The mast of a hospital robot is made of two aluminium profiles side by side, with a 1.5 mm seam down the middle of a flat face 140 mm wide. Level black trim bars cross that seam, four to a robot at 31 mm pitch, which makes 800 a year. Each is held from behind by two M3 screws, 70 mm apart and even about the seam, that come through the 3 mm wall and reach 3 mm past it. No fixing may show in front. Hands and cleaning cloths pass over the bars daily, so they need soft edges and should stand no more than 10 mm off the mast.

With 800 alike and in plain sight, a small mould is worth having, and it gives a better surface than printing. Black ABS is tough and moulds with a good skin.

The bar is a hollow, round-ended shell, 128 x 20 mm and 7 mm high. It leaves 6 mm of mast at each end and 11 mm between bars for a cloth. The wall is 1.8 mm, the sides draft by 3° and the front edge is rounded to 3 mm.

Two 8 mm bosses stand inside, 70 mm apart, and end level with the rim, so the screws pull them straight against the mast without bending the shell. Each takes a brass M3 insert, 4 mm long, melted in from behind; threads in bare ABS would wear when the bar is taken off. The tool parts at the rim, which lies hidden on the mast.

The part in build123d (millimetres):

```python
"""Bar."""

import math
from build123d import *

DRAFT = 1
BORE_DRAFT = 0.5
BAR_L = 128
BAR_W = 20
BAR_H = 7
BAR_SCREW_Y = 35
BAR_WALL = 1.8
INSERT_D = 4
UP = (0, 0, 1)
REAR = (1, 0, 0)
BOTH = (-1, 1)


def seat(x, y, z, facing=UP):
    """A place whose z points the given way; on a wall its x lies level."""
    along = Vector(UP).cross(Vector(facing)) if abs(facing[2]) < 0.999 else Vector(REAR)
    return Location(Plane((x, y, z), x_dir=along, z_dir=facing))


def pair(length, z=0.0, facing=UP):
    return [seat(a * length / 2, 0, z, facing) for a in BOTH]


def spin(points):
    """A turned body from its half section, as (radius, z)."""
    with BuildPart() as body:
        with BuildSketch(Plane.XZ):
            Polygon(*points, align=None)
        revolve(axis=Axis.Z)
    return body.part


def cone(r, wide, narrow, draft=BORE_DRAFT):
    """A moulded pin or boss, of radius r at its wide end."""
    return spin([(0, wide), (r, wide), (r - abs(narrow - wide) * math.tan(math.radians(draft)), narrow), (0, narrow)])


def bar_skin(wall):
    with BuildPart() as skin:
        with BuildSketch():
            SlotOverall(BAR_L - 2 * wall, BAR_W - 2 * wall)
        extrude(amount=BAR_H - wall, taper=3)
        fillet(skin.edges().group_by(Axis.Z)[-1], 3 - wall)
    return skin.part


with BuildPart() as bar:
    add(bar_skin(0))
    add(bar_skin(BAR_WALL), mode=Mode.SUBTRACT)
    with Locations(*pair(2 * BAR_SCREW_Y)):  # bosses
        add(cone(INSERT_D, BAR_H - BAR_WALL, 0, DRAFT))
        add(cone(INSERT_D / 2, 0, BAR_H - BAR_WALL), mode=Mode.SUBTRACT)

result = bar.part
```
